The head of a truck's steering handle is closed by two shells that meet on its middle plane; this is the one away from the arm's back. Heights are from the arm's pivot. Between the shells lies a 12 mm steel core, centred on that plane, which takes the hands' force. It has 8 mm holes at x ±58, ±88, ±172 and ±105, at heights 140, 160, 201 and 269. An 8 mm throttle shaft crosses at 274, where the 50 by 18 mm body of a 76 by 28 mm horn button also snaps in from the front. A safety button's 50 by 28 mm stem slides 4 mm through the top, at 314, and its two legs, at x ±32, reach down to 244. Rocker switches sit at x ±76, height 203. Expect knocks and sweaty hands. 200 a year for four years.

Guides, bosses and closed grips in one thin skin suit moulding, and 800 shells over four years can carry a simple tool. I keep it to two plates, with no slides. Every opening for stem, rockers and shaft lies on the parting plane, and its edges lean 4° so that the steel halves shut there without scraping.

The walls are 3 mm of glass-filled nylon, for knocks, with 2° of draft and 1.5 mm radii in the corners. Ribs guide the safety button's stem and legs.

Eight bosses have shoulders 6 mm from the parting plane, which clamp the core against the other shell. Their 7 mm noses stand in the core's 8 mm holes and locate it. Each is cored to 2.8 mm for a 3.5 mm tapping screw from behind, so no screw shows in front. The shaft's hole is 9 mm, so the shell never rubs on it.

The horn button's opening is 50.4 by 18.2 mm. At 50 by 18 mm, the very size of the button's body, a shell that comes out 0.1 mm small wouldn't take it. The body's barbs stand out 0.6 mm above and below, and still catch by 0.5 mm.

The part in build123d (millimetres):

```python
"""Front shell. x runs across, y (v in the comments) toward the arm's back from the parting plane, and z (w) up the arm from its pivot. The belly button is the safety button."""

import math
from functools import cache
from build123d import *

TILLER_BOARD_W = 208
TILLER_BOARD_V = 24
TILLER_BOARD_HOLES = [(x, y) for x in (-16.5, 16.5) for y in (-33.5, 33.5)]
GRIP_D, GRIP_BEND, GRIP_END, GRIP_PATH = 30, 42, 71, [(78, 274), (86, 274), (185, 248), (160, 158), (104, 136), (75, 136)]
SHELL_ROWS = [(100, 43, -32, 33, 8), (165, 44, -39, 36, 10), (235, 45, -46, 38, 15), (290, 44.5, -46, 37, 16), (314, 43, -41, 31, 16)]  # w, half width, front, back, corner
WING_ROWS, WING_SLOPE = [(30, 116, 27), (76, 115, 24), (107, 118, 20)], 37  # x, lower edge, half depth
SHELL_T = 3
SHELL_DRAFT = 2
THROTTLE_W = 274
SHELL_FILLET, RIB_FILLET, BOSS_FILLET = SHELL_T / 2, 1, 0.5  # in the corner between two walls, and at the roots of ribs and bosses
THROTTLE_WAY, THROTTLE_WAY_X = 9, 45.5  # the hole for the throttle's shaft, and where its core ends
SHUT_OFF = 4  # the lean of an opening's edge, where the mould's core shuts on its cavity
BELLY_LEG_X = (26, 38)
BELLY_LEG_V = (-20, 12)
LEG_GUIDE_W = 250
SHELL_SCREWS = [(side * x, w) for side in (1, -1) for x, w in ((58, 140), (88, 160), (172, 201), (105, 269))]
ACCELERATOR_SCREWS = [(-26, THROTTLE_W - 9), (26, THROTTLE_W - 9)]
HEAD_MOUNTS = [(31, 212), (-31, 212)]
CORE_T = 12
CORE_HOLE = 8
ROCKER_AT = Pos(76, 0, 203) * Rot(0, WING_SLOPE, 0)
CLEAR = {3: 3.4, 4: 4.5, 5: 5.5, 6: 6.6, 8: 9, 10: 11, 12: 13.5}
X, Y, Z = Vector(1, 0, 0), Vector(0, 1, 0), Vector(0, 0, 1)
CUT, KEEP = Mode.SUBTRACT, Mode.INTERSECT


def tan(angle):
    return math.tan(math.radians(angle))


def outline(*corners):
    """A face through corners (u, v) or (u, v, radius)."""
    spots, runs = [Vector(*c[:2]) for c in corners], []
    for k, corner in enumerate(corners):
        here, radius = spots[k], corner[2] if len(corner) > 2 else 0
        back, on = (spots[k - 1] - here).normalized(), (spots[(k + 1) % len(spots)] - here).normalized()
        half = math.radians(back.get_angle(on)) / 2
        reach = radius / math.tan(half)
        runs.append((here + back * reach, here + (back + on).normalized() * (radius / math.sin(half) - radius), here + on * reach) if radius else (here,))
    edges = []
    for run, following in zip(runs, runs[1:] + runs[:1]):
        if len(run) == 3:
            edges.append(Edge.make_three_point_arc(*run))
        if (following[0] - run[-1]).length > 1e-6:
            edges.append(Edge.make_line(run[-1], following[0]))
    face = Face(Wire(edges))
    return face if face.normal_at().Z > 0 else -face


def seat(at, way=Z, x=None):
    """A place whose z points along way."""
    way = Vector(way).normalized()
    return Location(Plane(Vector(at), x if x is not None else (X if abs(way.X) < 0.9 else Y), way))


def block(x0, x1, y0, y1, z0, z1, mode=Mode.ADD, corner=0, about=Axis.Z):
    box = Solid.make_box(abs(x1 - x0), abs(y1 - y0), abs(z1 - z0), Plane((min(x0, x1), min(y0, y1), min(z0, z1))))
    add(box.fillet(corner, box.edges().filter_by(about)) if corner else box, mode=mode)


def pegs(spots, way, d, length, mode=Mode.ADD):
    with Locations(*[seat(spot, way) for spot in spots]):
        Cylinder(d / 2, length, align=(Align.CENTER, Align.CENTER, Align.MIN), mode=mode)


def discs(spots, d, mode=CUT):
    with Locations(*spots):
        Circle(d / 2, mode=mode)


def turned(*profile, at=Location(), mode=Mode.ADD):
    """Revolves corners (radius, z) or (radius, z, fillet) about z."""
    add(at * Solid.revolve(Plane.XZ * outline(*profile), 360, Axis.Z), mode=mode)


SHELL_LOW, SHELL_TOP, SHELL_GUIDE = SHELL_ROWS[0][0], SHELL_ROWS[-1][0], 14
ACCELERATOR = (40, 34, 30)
BELLY_STEM = (50, 28)
HORN_BODY = (50, 18)
HORN_FACE = -48
SCREW_SEAT = CORE_T / 2 + SHELL_T


def drawn(half, low, high, corner, draft=SHELL_DRAFT):
    """A section that is widest on the shells' parting line, u = -half to half at v = 0, and draws in toward v = low and high."""
    near, far = half + low * tan(draft), half - high * tan(draft)
    return outline((half, 0), (far, high, corner), (-far, high, corner), (-half, 0), (-near, low, corner), (near, low, corner))


def cones(spots, v0, v1, d):
    """Bosses or pins along v, of diameter d at v0, that swell by one degree a side toward v1."""
    with Locations(*[seat((x, v0, w), Y * (v1 - v0)) for x, w in spots]):
        Cone(d / 2, d / 2 + abs(v1 - v0) * tan(1), abs(v1 - v0), align=(Align.CENTER, Align.CENTER, Align.MIN))


def rim(faces):
    """The edges round these faces, but for those on the parting line."""
    return [edge for face in faces for edge in face.edges() if abs(edge.center().Y) > 0.01]


@cache
def head_body(wall=0):
    """The head's outer shape, or with a wall the room inside it: body, wings and closed handles."""
    inside = SHELL_FILLET if wall else 0
    with BuildPart() as wing:
        for x, low, half in WING_ROWS:
            high = ROCKER_AT.position.Z + (ROCKER_AT.position.X - x) * tan(WING_SLOPE) - wall / math.cos(math.radians(WING_SLOPE))
            with BuildSketch(Plane((x, 0, (low + wall + high) / 2), Z, X)):
                add(drawn((high - low - wall) / 2, wall - half, half - wall, 10 - wall))
        loft()
        with BuildSketch():
            add(drawn(WING_ROWS[-1][0] - 0.5 - wall, -40, 40, 0))
        extrude(amount=SHELL_TOP, mode=KEEP)
        if inside:
            fillet(rim(wing.faces().sort_by(Axis.X)[-2:]), inside)
        with BuildLine(Plane.XZ):
            FilletPolyline(*GRIP_PATH, radius=GRIP_BEND)
        with BuildSketch(Plane.YZ.offset(GRIP_PATH[0][0])):
            discs([(0, THROTTLE_W)], GRIP_D - 2 * wall, Mode.ADD)
        sweep()
        if not wall:
            fillet(wing.edges(Select.NEW), SHELL_FILLET)  # the handle's root
        turned((0, GRIP_END + wall), (2.5, GRIP_END + wall), (GRIP_D / 2 - wall, GRIP_END + wall + 1, inside), (GRIP_D / 2 - wall, GRIP_PATH[0][0]), (0, GRIP_PATH[0][0]), at=seat((0, 0, THROTTLE_W), X))
    with BuildPart() as body:
        for w, half, front, back, corner in SHELL_ROWS:
            with BuildSketch(Plane.XY.offset(w)):
                add(drawn(half - wall, front + wall, back - wall, corner - wall))
        loft()
        low, high = SHELL_LOW + 0.2, SHELL_TOP - 0.2 - wall  # it is open below, round the arm
        mouth, top = low + 60 * tan(SHUT_OFF), high - 60 * tan(SHELL_DRAFT)
        with BuildSketch(Plane.YZ):
            add(outline((0, low), (60, mouth), (60, top), (0, high), (-60, top), (-60, mouth)))
        extrude(amount=60, both=True, mode=KEEP)
        add([wing.part, wing.part.mirror(Plane.YZ)])
        if not wall:
            fillet(body.edges(Select.NEW), SHELL_FILLET)  # the wings' roots
    return body.part


@cache
def screw_wells():
    """The pockets in the rear shell's back where screws' heads lie."""
    with BuildPart() as wells:
        cones(SHELL_SCREWS, SCREW_SEAT, 45, 7.4)
        cones(HEAD_MOUNTS, SCREW_SEAT, 45, 10.4)
    return wells.part


def notch(at, half, deep, inward):
    """An opening across the parting line, in the wall whose outside lies at this place. Its sides lean, and so does its end, which stands just outside the wall."""
    with BuildPart() as opening:
        with BuildSketch(Plane.YZ):
            add(outline((-deep, -inward), (deep, -inward), (deep, 0), (0, deep * tan(SHUT_OFF)), (-deep, 0)))
        extrude(amount=2 * half, both=True)
        with BuildSketch():
            add(drawn(half + deep * tan(SHUT_OFF), -deep, deep, 0, SHUT_OFF))
        extrude(amount=inward, both=True, mode=KEEP)
    return at * opening.part


@cache
def shell_room(side):
    """All that is open toward the parting line in the front (-1) or rear (1) shell."""
    posts = (([(x, TILLER_BOARD_W + w) for x, w in TILLER_BOARD_HOLES], TILLER_BOARD_V), (ACCELERATOR_SCREWS, ACCELERATOR[1] / 2))
    ribs = ((LEG_GUIDE_W, BELLY_LEG_X[0], 50), (LEG_GUIDE_W, -50, -BELLY_LEG_X[0]), (SHELL_TOP - SHELL_GUIDE, -50, 50))
    notches = [notch(Pos(0, 0, SHELL_TOP - 0.5), BELLY_STEM[0] / 2 + 0.2, BELLY_STEM[1] / 2 + 0.3, SHELL_GUIDE + 1), *[notch(Rot(0, 0, turn) * ROCKER_AT, 15.1, 8.1, 5) for turn in (0, 180)]]
    with BuildPart() as bosses:
        cones(SHELL_SCREWS, side * CORE_T / 2, side * 30, 12 if side > 0 else 10)  # the screws clamp the core between these shoulders
        cones(SHELL_SCREWS, 1 if side > 0 else 0, side * CORE_T / 2, CORE_HOLE - 1)  # their noses stand in its holes, and don't meet
        if side > 0:
            cones(HEAD_MOUNTS, CORE_T / 2, 45, 15)
            for spots, v in posts:
                cones(spots, v, 45, 6)
    with BuildPart() as pilots:  # the tapping screws' holes, cored down to the wall
        if side > 0:
            pegs([(x, v, w) for spots, v in posts for x, w in spots], Y, 2.3, 30)
        else:
            pegs([(x, 0, w) for x, w in SHELL_SCREWS], -Y, 2.8, 30)
        add(head_body(SHELL_T), mode=KEEP)
    with BuildPart() as room:
        add(head_body(SHELL_T))
        block(-250, 250, 0, -side * 60, 0, 400, CUT)
        fillet(rim(room.faces().sort_by(Axis.Z)[-1:]), SHELL_FILLET)
        for w, x0, x1 in ribs:
            with BuildSketch(Plane.YZ.offset(x0)):  # the ribs that guide the belly button's legs and stem
                add(outline((0, w + 0.2), (side * 50, w - 0.3), (side * 50, w + 2.3), (0, w + 1.8)))
            extrude(amount=x1 - x0, mode=CUT)
        root = lambda edge: edge.geom_type != GeomType.LINE and any(all(w - 1 < end.Z < w + 3 for end in edge.vertices()) for w, _, _ in ribs)
        add([space.fillet(RIB_FILLET, space.edges().filter_by(root)) for space in room.solids()], mode=Mode.REPLACE)
        r, tip = THROTTLE_WAY / 2, THROTTLE_WAY_X + THROTTLE_WAY / 2 * tan(SHUT_OFF)
        turned((0, -tip), (r, -THROTTLE_WAY_X), (r, THROTTLE_WAY_X), (0, tip), at=seat((0, 0, THROTTLE_W), X))  # the throttle's shaft passes free; it runs in the accelerator alone
        add(notches)  # for the belly button's stem and the rockers
        with BuildSketch(Plane.XY.offset(LEG_GUIDE_W - 1)):
            add(drawn(BELLY_LEG_X[1] + 0.9, BELLY_LEG_V[0] - 0.3, BELLY_LEG_V[1] + 0.3, 0))
        extrude(amount=4)
        add(bosses.part, mode=CUT)
        fillet(room.edges(Select.NEW).filter_by(GeomType.BSPLINE), BOSS_FILLET)
        add(pilots.part)
        if side > 0:
            for spots, d in ((SHELL_SCREWS, 4), (HEAD_MOUNTS, CLEAR[5])):
                pegs([(x, 0, w) for x, w in spots], Y, d, SCREW_SEAT)
        else:
            half, rise = HORN_BODY[0] / 2 + 0.2, HORN_BODY[1] / 2 + 0.1  # the horn button's body passes free, and its barbs still catch
            block(-half, half, HORN_FACE, -30, THROTTLE_W - rise, THROTTLE_W + rise)
    return room.part


def head_shell(side):
    """One half of the head, parted at v = 0."""
    with BuildPart() as shell:
        add(head_body())
        add(shell_room(side), mode=CUT)
        block(-250, 250, 0, -side * 60, 0, 400, CUT)
        if side > 0:
            add(screw_wells(), mode=CUT)
    return shell.part


@cache
def make_front_shell():
    return head_shell(-1)


result = make_front_shell()
```
